Each pair of one-hand tin snips has two of these handles, 200,000 a year, crossing on a common 5 mm pin. Measured from the blade bolt's axis with the tool shut, x runs back along the centre line and y outward: the pin is at (28, 0), and a blade's 7.8 mm thick tang is held by a 5 mm screw at (58.5, 12). Between the handles at the pin sits a spring coil with three 1.7 mm wires side by side, whose leg pushes outward inside the handle. The blade bosses end at x = 8.5. The handles must stop each other at 40° open and at 1.8° past shut. A soft grip covers the handle from x = 85, narrows to a tip at x = 186 or beyond, and has a 5 mm pip on each side at (96, 13.5) to keep it on. The hand squeezes with up to 350 N at x = 153, outdoors.

The tang needs a wall on each side and the spring leg needs a floor to push on, so the handle is a folded channel. I press it from 2 mm S355 in a progressive die, 12 mm wide outside, which leaves 8 mm for the 7.8 mm tang.

Two like handles must cross on one pin. Both ears are therefore stepped the same way by 1.05 mm, and a handle turned over nests with 0.1 mm between ears. That leaves 5.9 mm for the coil's 5.1 mm of wire.

Horns ahead of the pin meet at 40°, and lugs 33 to 37 mm behind it meet at 1.8° past shut. Holes are 5.2 mm, to allow for paint and for two walls in line; the pivot holes are drilled after folding. The tail tapers through its bends to fit the grip's tip.

Behind the lugs, 350 N × 78 mm over about 230 mm³ gives 120 MPa. The end of the ear's step is more highly stressed locally and needs a proof load.

CAD program (CadQuery, mm):

```python
"""Handle. Both ears are half-sheared the same way, so that two like handles nest."""

from math import cos, radians, sin
import cadquery as cq

PIVOT, EYE, PIN_HOLE = (28, 0), (58.5, 12), 5.2
OPEN = 40  # between the handles, when their horns meet
SQUEEZE = 1.8  # past shut, when their lugs meet
SHEET, WIDTH = 2, 12
BEND_R = 2  # the rounded back is two bends with a flat between them
BACK, BACK_SLOPE = (53, 24.2), -1.2  # the outside of the channel's back
BACK_L, TAIL_L = 128, 11  # the tail tapers through the bends to the flat of the back, and reaches into the grip's tip
NOTCH_R = 3  # where the back meets the shoulders
EAR, EAR_R, STEP = (PIVOT[0], 0.7), 8, 1.05  # the ear lies off the pivot toward its own wall, and so clears the step in the other handle
HORN_R, LUG_R = 13, (33, 37)
SHOULDER = [(39.5, 21.3, 10), (17.5, 10.8, 9)]
SLIT = [(36, 1.2, 0), (59.5, 1.7, 1)]
LIP = [(70, 6.1, 10), (148, 9.7, 30)]  # inside the grip
TAIL_HOLE = (96, 13.5)  # takes the grip's pips; the handle is also hung for painting by it
HALF, OUTER_R = WIDTH / 2, BEND_R + SHEET
BEND_Y = HALF - OUTER_R  # the centre of a bend


def polar(centre, length, angle):
    return centre[0] + length * cos(radians(angle)), centre[1] + length * sin(radians(angle))


def on_back(along, inward):
    return polar(polar(BACK, along, BACK_SLOPE), inward, BACK_SLOPE - 90)


def outline(corners):
    """A piece of sheet with its corners rounded, each (x, y, radius)."""
    sheet = cq.Workplane("XY").polyline([c[:2] for c in corners]).close().extrude(SHEET)
    for x, y, radius in corners:
        if radius:
            corner = cq.selectors.NearestToPointSelector((x, y, SHEET / 2))
            sheet = sheet.edges(corner).fillet(radius)
    return sheet


def across(point, angle):
    """The upright plane through a point whose normal lies at that angle to X."""
    return cq.Plane(
        origin=(*point, 0),
        xDir=(*polar((0, 0), 1, angle + 90), 0),
        normal=(*polar((0, 0), 1, angle), 0),
    )


def handle_wall():
    """One wall of the channel without its ear: horn, closing lug, lip, the line of the bend and shoulder."""
    lug = [(*polar(PIVOT, r, SQUEEZE / 2), 1) for r in LUG_R]
    return outline([(*polar(PIVOT, HORN_R, 180 - OPEN / 2), 0.8), (*PIVOT, 0), *SLIT, *lug, *LIP,
                    (*on_back(BACK_L - TAIL_L, OUTER_R), 0), (*on_back(-NOTCH_R, OUTER_R), 0), *SHOULDER])


def tail_scrap():
    """What the blank's straight taper takes off one bend: after folding, its edge winds from the wall to the back."""
    sections = []
    for k in range(-1, 6):
        plane = across(on_back(BACK_L - TAIL_L * (1 - k / 4), OUTER_R), BACK_SLOPE)
        bend, turn = (0, BEND_Y), 90 - 22.5 * k
        sections.append(
            cq.Workplane(plane)
            .polyline([
                polar(bend, 1, turn),
                polar(bend, 2 * OUTER_R, turn),
                polar(bend, 2 * OUTER_R, turn + 90),
                polar(bend, 1, turn + 90),
            ])
            .close()
            .val()
        )
    return cq.Workplane(obj=cq.Solid.makeLoft(sections))


# the back with its two bends
handle = (
    cq.Workplane(across(on_back(-NOTCH_R, OUTER_R), BACK_SLOPE))
    .moveTo(0, HALF)
    .threePointArc(polar((0, BEND_Y), OUTER_R, 45), (OUTER_R, BEND_Y))
    .lineTo(OUTER_R, -BEND_Y)
    .threePointArc(polar((0, -BEND_Y), OUTER_R, -45), (0, -HALF))
    .lineTo(0, SHEET - HALF)
    .threePointArc(polar((0, -BEND_Y), BEND_R, -45), (BEND_R, -BEND_Y))
    .lineTo(BEND_R, BEND_Y)
    .threePointArc(polar((0, BEND_Y), BEND_R, 45), (0, HALF - SHEET))
    .close()
    .extrude(NOTCH_R + BACK_L)
)

notch = (
    cq.Workplane("XY")
    .moveTo(*on_back(-NOTCH_R, -OUTER_R))
    .slot2D(4 * OUTER_R, 2 * NOTCH_R, BACK_SLOPE - 90)
    .extrude(WIDTH, both=True)
)
scrap = tail_scrap()
handle = handle.cut(notch).cut(scrap).cut(scrap.mirror("XY"))

ear = cq.Workplane("XY").moveTo(*EAR).circle(EAR_R).extrude(SHEET)
wall = handle_wall().cut(ear)
for z in (HALF - SHEET, -HALF):
    handle = handle.union(wall.translate((0, 0, z)))
    handle = handle.union(ear.translate((0, 0, z - STEP)))

holes = (
    cq.Workplane("XY")
    .pushPoints([PIVOT, EYE, TAIL_HOLE])
    .circle(PIN_HOLE / 2)
    .extrude(WIDTH, both=True)
)
result = handle.cut(holes)
```
